- Carries the front roller of a 2.9 kg cleaning robot and turns freely to follow its path.
- Datum: floor under the swivel's upright axis; y forward, z up.
- Body: a round socket 40 mm across with its roof at z 25.2, and above it a bearing for a 4 mm steel stem. The stem comes up from below; its head is 6.5 across and 1.3 high.
- Roller: barrel-shaped, 17 across and 16 wide, on a 2.5 x 24 mm steel pin along x, at y -9, z 8.5.
- Load: 6 N standing. When the robot runs into a 10 mm door sill, up to 18 N from the front at z 10, and the part must help the nose ride up.
- Dust, hair and damp floors.
- 100,000 a year.

Acetal slides well on a sill's edge and on the socket's roof, and it grips pressed pins, so one moulding does all of it.

The outside is a dome with a 1.6 mm wall, rising from z 3 to its rim at z 15, radius 19. The sill meets this curve and not a flat face. The rim has about 1 mm of air in the socket.

The roller sits in a slot 17.2 wide at its mouth, with 1 mm above it. The slot runs on to y 3.6, because the stem's head hangs in it. The pin is pressed through cheeks about 2.1 mm thick, and its ends lie open in two notches.

The stem is pressed into a 3.95 mm bore, 7 mm long. A knock of 18 N acts 11.5 mm below the bore's middle: 6 × 207 / (4 × 7²) plus 18 / (4 × 7) is 7 MPa, low for acetal.

The part in CadQuery (millimetres):

```python
"""Caster swivel."""

import math
import cadquery as cq

WALL = 2
RIB = 1.6
DRAFT, DEEP_DRAFT = 1, 0.6
PRESS = 0.05
CASTER_R = 19
CASTER_TRAIL = 9
CASTER_WHEEL_R, CASTER_WHEEL_W, CASTER_AXLE, CASTER_NOTCH = 8.5, 16, (2.5, 24), (10.4, 15, 4.4)
CASTER_DOME_Z = (3, 15)
CASTER_HOOD_Z = 18
CASTER_TOP = 25
STEM_D = 4


def tan(angle):
    return math.tan(math.radians(angle))


def block(x0, x1, y0, y1, start, end, angle=DRAFT):
    """A block that has its size at the height start and narrows toward end."""
    return (
        cq.Workplane("XY", origin=((x0 + x1) / 2, (y0 + y1) / 2, start))
        .rect(x1 - x0, y1 - y0)
        .extrude(end - start, taper=angle)
    )


def post(d, start, end, angle=DRAFT):
    """A round post that is d across at start and narrows toward end."""
    high = end - start
    return cq.Workplane(obj=cq.Solid.makeCone(d / 2, d / 2 - high * tan(angle), high, cq.Vector(0, 0, start)))


def boss(d, root, tip):
    """A boss that is d across at its tip and widens toward its root."""
    return post(d + 2 * (tip - root) * tan(DEEP_DRAFT), root, tip, DEEP_DRAFT)


def caster_dome(inset):
    low, high = CASTER_DOME_Z
    return (
        cq.Workplane("XZ")
        .moveTo(CASTER_R / 4, low + inset)
        .radiusArc((CASTER_R - inset, high), inset - 0.8 * CASTER_R)
        .lineTo(0, high)
        .lineTo(0, low + inset)
        .close()
        .revolve(360, (0, 0, 0), (0, 1, 0))
    )


def caster_slot():
    return block(-CASTER_WHEEL_W / 2 - 0.6, CASTER_WHEEL_W / 2 + 0.6, -CASTER_R - 1, 3.6, 0, CASTER_HOOD_Z)


def caster_notches():
    """The ends of the axle lie open in these."""
    inner, outer, wide = CASTER_NOTCH
    notch = block(inner, outer, -CASTER_TRAIL - wide / 2, -CASTER_TRAIL + wide / 2, 0, CASTER_WHEEL_R + wide / 2)
    return notch.mirror("YZ", union=True)


hood = block(-CASTER_WHEEL_W / 2 - 3.2, CASTER_WHEEL_W / 2 + 3.2, -CASTER_R, 5.6, 0, CASTER_HOOD_Z + WALL)
hood = hood.intersect(caster_dome(RIB / 2).union(post(2 * CASTER_R - RIB, CASTER_DOME_Z[1], CASTER_TOP)))

stem_bore = (
    cq.Workplane("XY", origin=(0, 0, CASTER_HOOD_Z - 1))
    .circle((STEM_D - PRESS) / 2)
    .extrude(CASTER_TOP - CASTER_HOOD_Z + 1)
)
axle_bore = (
    cq.Workplane("YZ", origin=(0, -CASTER_TRAIL, CASTER_WHEEL_R))
    .circle((CASTER_AXLE[0] - PRESS) / 2)
    .extrude(CASTER_R, both=True)
)

swivel = (
    caster_dome(0)
    .cut(caster_dome(RIB))
    .union(hood)
    .union(boss(STEM_D + 2 * WALL, CASTER_HOOD_Z + 1, CASTER_TOP))
    .cut(caster_slot())
    .cut(caster_notches())
    .cut(stem_bore)
    .cut(axle_bore)
)

result = swivel
```
